The electronics of a portable ball launcher are reached through a hatch 76 mm wide and 112 mm high in its rear wall. This cover closes the hatch, carries the controls, and must draw the circuit board out with it. From the hatch's centre, M4 threads lie 46 mm to each side and 52 mm up and down. Two handle tubes leave 110 mm between them. The battery stands outside, about 10 mm off the wall, with its top 52 mm below the hatch's centre; it can be lifted out. The cover holds a snap-in switch for a 22.2 × 30.2 mm opening, a 12 mm fuse holder, a 21 mm battery socket whose nut is 25 mm across flats, and the board's bracket, with two M4 threads 40 mm apart. Users plug and unplug the battery daily, outdoors.

Everything behind the cover has to pass the hatch, so the controls are placed first. Switch, fuse and socket stand in one column 22 mm to one side of centre, at heights of -16, +14 and +40 mm. The socket's nut then clears the hatch's edges by about 1.6 mm. The bracket's two screws take the other side, 27 mm from centre.

The plate is 106 × 124 mm. That leaves 2 mm to each tube, so it comes straight out with the handle in place, and it overlaps the hatch by 15 mm at the sides and 6 mm above and below. The battery has to be lifted out first, as it reaches 10 mm above the plate's lower edge.

It is laser cut from 1.5 mm DC01 and stays flat, so it needs neither a bend nor a mould. Steel of that thickness suits the snap-in switch and takes the daily pull on the socket. Six 4.5 mm holes take the screws, and powder coating keeps off rust.

The model, in build123d:

```python
"""Rear panel. The hatch's centre is at x = 0, z = 304; y = 0 is the face that lies on the wall, and +y points outward."""

from build123d import *

CLEAR = {3: 3.4, 4: 4.5, 5: 5.5, 6: 6.6}  # ISO 273 clearance holes
THIN = 1.5
PANEL_Z = 304
PANEL = (106, 124)
PANEL_SCREW = (46, 52)
CONTROLS_X, SWITCH_Z, FUSE_Z, INLET_Z = 22, 288, 318, 344
SWITCH_HOLE, FUSE_HOLE, INLET_HOLE = (22.2, 30.2), 12.5, 21.2
BOARD_AT = (-72, 289)
BOARD_BRACKET_SCREWS = tuple((-27, BOARD_AT[1] + z) for z in (-20, 20))
PANEL_SCREWS = [(a * PANEL_SCREW[0], PANEL_Z + b * PANEL_SCREW[1]) for a in (1, -1) for b in (1, -1)]

with BuildPart() as panel:
    with BuildSketch(Plane.XZ):
        with Locations((0, PANEL_Z)):
            RectangleRounded(*PANEL, 5)
        with Locations(*PANEL_SCREWS, *BOARD_BRACKET_SCREWS):
            Circle(CLEAR[4] / 2, mode=Mode.SUBTRACT)
        with Locations((CONTROLS_X, SWITCH_Z)):
            Rectangle(*SWITCH_HOLE, mode=Mode.SUBTRACT)  # KCD4 rocker switch
        with Locations((CONTROLS_X, FUSE_Z)):
            Circle(FUSE_HOLE / 2, mode=Mode.SUBTRACT)
        with Locations((CONTROLS_X, INLET_Z)):
            Circle(INLET_HOLE / 2, mode=Mode.SUBTRACT)  # SP21 socket
    extrude(amount=-THIN)

result = panel.part
```
